In a robot's neck, this part stands on the servo that turns the head and carries the servo that nods it. Take the point where the two axes cross as the datum, with z up along the pan axis and x along the tilt axis. The pan servo's horn is a flat disc at z −46 with four M3 threads on a 7 mm radius, at 45° to x. The tilt servo's ears rest on a face at x 18 that looks toward +x; its case, 40 mm high and 21.4 mm wide, passes through toward −x, centred at z 9.3. The ears have holes for M2.5 at z 32.5 and −13.9, y ±5. Either servo can stall at 4.4 N·m. Up to z −8 everything turns inside a 78 mm bore. Make 100 a year for indoor use.

Two flat faces at right angles make an L, so it is one laser-cut strip of S235 with a single bend, zinc plated.

The sheet is 5 mm thick, which gives the M2.5 ear screws threads two diameters long without nuts. The strip is 34 mm wide, and its window of 40.6 × 22 mm lets the case through with 0.3 mm all round. That leaves a 6 mm leg on each side. At stall the ears push sideways with 4400 / 46.4 = 95 N, half to each leg, and 47 × 20.3 / 30 = 32 MPa is far below yield.

The inner bend radius is 5 mm. The horn's screw heads reach x 7.7 and the bend begins at x 8, so they sit flat. Two of their holes end only 1.45 mm from the bend, which would pull them out of round if they were cut in the flat strip, so all four horn holes are drilled after bending. The foot runs from x −13 to 18; its far corner turns on a radius of 25 mm, well inside the bore's 39 mm.

CAD program (CadQuery, mm):

```python
"""Pan bracket. Stands on the pan servo's horn and holds the tilt servo."""

import cadquery as cq

ARM_FOOT_AT = (46, 37, 1155)
CLEARANCE = {2: 2.2, 2.5: 2.7, 3: 3.2, 4: 4.3, 5: 5.5, 6: 6.6, 8: 9}  # ISO 273
SHOULDER_BLOCK = (110, 110)
TILT_Z = 1268
SERVO, SERVO_EARS, SERVO_EAR_Z, HORN_SCREW_R = (40, 21.4, 40), 51.1, -12, 7
TILT_HORN_X = 30
BRACKET_THICK = 5


def bent_strip(path, y0, y1, thick):
    """Sheet along an L-shaped path of (x, z) with a square bend; the metal lies left of the path, and the inner radius is its thickness."""
    (x0, z0), (x1, _), (_, z1) = path
    return (
        cq.Workplane("XZ", origin=(0, y1, 0))
        .polyline([*path, (x1 - thick, z1), (x1 - thick, z0 + thick), (x0, z0 + thick)])
        .close()
        .extrude(y1 - y0)
        .edges("|Y")
        .edges(cq.selectors.NearestToPointSelector((x1 - thick, (y0 + y1) / 2, z0 + thick)))
        .fillet(thick)
        .edges("|Y")
        .edges(cq.selectors.NearestToPointSelector((x1, (y0 + y1) / 2, z0)))
        .fillet(2 * thick)
    )


BLOCK_TOP_Z = ARM_FOOT_AT[2] + SHOULDER_BLOCK[1] / 2
SERVO_MIDDLE = (SERVO[0] - SERVO[1]) / 2
PAN_HORN_DROP = TILT_Z - (BLOCK_TOP_Z - SERVO_EAR_Z)

upright = TILT_HORN_X + SERVO_EAR_Z
path = [(-13, -PAN_HORN_DROP), (upright, -PAN_HORN_DROP), (upright, SERVO_MIDDLE + SERVO_EARS / 2 + 3)]
servo_window = cq.Sketch().rect(SERVO[1] + 0.6, SERVO[0] + 0.6).vertices().fillet(4.3)
servo_face = cq.Workplane("YZ", origin=(upright, 0, SERVO_MIDDLE))
horn_face = cq.Workplane("XY", origin=(0, 0, -PAN_HORN_DROP))

bracket = (
    bent_strip(path, -17, 17, BRACKET_THICK)
    # servo window
    .copyWorkplane(servo_face)
    .placeSketch(servo_window)
    .cutBlind(-BRACKET_THICK)
    # tapped M2.5 holes for the servo's ears
    .copyWorkplane(servo_face)
    .rarray(2 * 5, 2 * (SERVO[0] / 2 + 3.2), 2, 2)
    .circle(2.5 / 2)
    .cutBlind(-BRACKET_THICK)
    # clearance holes for the horn's M3 screws
    .copyWorkplane(horn_face)
    .polarArray(HORN_SCREW_R, 45, 360, 4)
    .circle(CLEARANCE[3] / 2)
    .cutBlind(BRACKET_THICK)
)

result = bracket
```
